A tracked mulcher needs 240 of these a year, one for the hull side of each track beam. In y/z (mm rearward, mm above ground) the plate holds M16 axle bolts for road wheels at -175/95, 15/95 and 205/95 and for the rear idler at 368/110, and it guides a 24 mm bush of the front idler from y -366 to -301 at z 110. It also supports the sprocket's 88 mm housing, axis 185/325, which presses with up to 19 kN at 15° rearward of straight down, or 10 kN at 70° forward; eight M8 screws behind the plate, on a 115 circle about that axis with the first at 22.5°, must be reached straight from outside. Two 50 mm square hull tubes butt against it at -80/170 and 270/170. It stays inside the track, whose inner face runs round 150 mm circles at -346/110 and 368/110 and a 164 mm circle at 185/325.

The housing never presses upward, so it needs a cradle and not a closed ring. I carry the plate up from the beam's top edge at z 220 as a saddle, 220 mm wide at its foot and 120 at the top. It ends level with the housing's axis, so the bore is a half circle of 88.4 mm. On 6 mm of S355 the bearing pressure is 19,000 / (88 × 6) = 36 MPa.

The saddle covers the lower four housing screws. Four 14.5 mm holes let their 13 mm heads through on the driver.

Below, the beam is a plain band from z 70 to 220 with rounded ends, well inside the track. Axle holes are 17.5 mm for M16. The idler's slot is 24.4 mm wide, which gives the bush its 65 mm of travel with 0.2 mm of play each side. Everything is flat profile, so one laser cut makes it and keeps all the wheel centres in one setting.

The part in build123d (millimetres):

```python
"""Inner beam plate."""

from math import acos, atan2, cos, degrees, dist, radians, sin
from build123d import *

SPROCKET = (185, 325)
CLEAR = {3: 3.4, 4: 4.5, 5: 5.5, 6: 6.6, 8: 9, 10: 11, 12: 13.5, 16: 17.5, 20: 21}
WEB = 6
CARCASS = 22
LUG_H = 13
ROAD_Y, ROAD_D = (-175, 15, 205), 120
IDLER_Y = (-346, 368)
IDLER_D = 150
ROAD_Z, IDLER_Z = CARCASS + LUG_H + ROAD_D / 2, CARCASS + LUG_H + IDLER_D / 2
BEAM_TOP_Z = 220
BEAM_NOSE_Y = -351
SADDLE_W = (220, 120)  # at its foot and at its top
SLIDE_RANGE, SLIDE_D = (-45, 20), 24  # back to fit a track; forward to take up 1.8% of its length as it wears
GUIDE_Y = (-190, -110)
REDUCER_RING = (115, 8, 22.5)
HOUSING_TUBE = 88


def step(point, length, angle):
    return point[0] + length * cos(radians(angle)), point[1] + length * sin(radians(angle))


def heading(a, b):
    return degrees(atan2(b[1] - a[1], b[0] - a[0]))


def plus(a, b, sign=1):
    return a[0] + sign * b[0], a[1] + sign * b[1]


def tangent(a, b):
    """Ends of the line from circle a to circle b, each (y, z, r), going anticlockwise; r < 0 is a hollow."""
    out = heading(a, b) - degrees(acos((a[2] - b[2]) / dist(a[:2], b[:2])))
    return step(a, a[2], out), step(b, b[2], out)


def ring_of(diameter, count, start=0):
    return [step((0, 0), diameter / 2, start + k * 360 / count) for k in range(count)]


def outline(*corners):
    """A polygon; a third number rounds that corner."""
    with BuildSketch() as sketch:
        Polygon(*[corner[:2] for corner in corners])
        for y, z, radius in [corner for corner in corners if len(corner) > 2]:
            fillet(sketch.vertices().sort_by_distance((y, z, 0))[0], radius)
    return sketch.sketch


def wrap(*circles, more=0):
    """The outline that runs anticlockwise round circles (y, z, r), grown by more."""
    circles = [(y, z, r + more) for y, z, r in circles]
    lines = [tangent(a, b) for a, b in zip(circles, circles[1:] + circles[:1])]
    with BuildSketch() as sketch:
        with BuildLine():
            for before, after in zip(lines, lines[1:] + lines[:1]):
                Line(*before)
                TangentArc(before[1], after[0], tangent=plus(before[1], before[0], -1))
        make_face()
    return sketch.sketch


def beam_side():
    travel = SLIDE_RANGE[1] - SLIDE_RANGE[0]
    with BuildSketch(Plane.YZ) as sketch:
        add(wrap((BEAM_NOSE_Y, IDLER_Z, 40), (IDLER_Y[1], IDLER_Z, 40), (300, BEAM_TOP_Z - 25, 25), (GUIDE_Y[0], BEAM_TOP_Z - 25, 25)))
        with Locations(*[(y, ROAD_Z) for y in ROAD_Y], (IDLER_Y[1], IDLER_Z)):
            Circle(CLEAR[16] / 2, mode=Mode.SUBTRACT)
        with Locations((IDLER_Y[0] - sum(SLIDE_RANGE) / 2, IDLER_Z)):
            SlotCenterToCenter(travel - 0.4, SLIDE_D + 0.4, mode=Mode.SUBTRACT)
    return sketch.sketch


(y, z), (foot, top) = SPROCKET, SADDLE_W
with BuildPart() as plate:
    extrude(beam_side(), WEB / 2, both=True)
    with BuildSketch(Plane.YZ):
        add(outline((y - foot / 2, BEAM_TOP_Z), (y + foot / 2, BEAM_TOP_Z), (y + top / 2, z, 4), (y - top / 2, z, 4)))
        with Locations(SPROCKET):
            Circle(HOUSING_TUBE / 2 + 0.2, mode=Mode.SUBTRACT)
            with Locations(*ring_of(*REDUCER_RING)[4:]):
                Circle(14.5 / 2, mode=Mode.SUBTRACT)  # passes a screw on its driver
    extrude(amount=WEB / 2, both=True)

result = plate.part
```
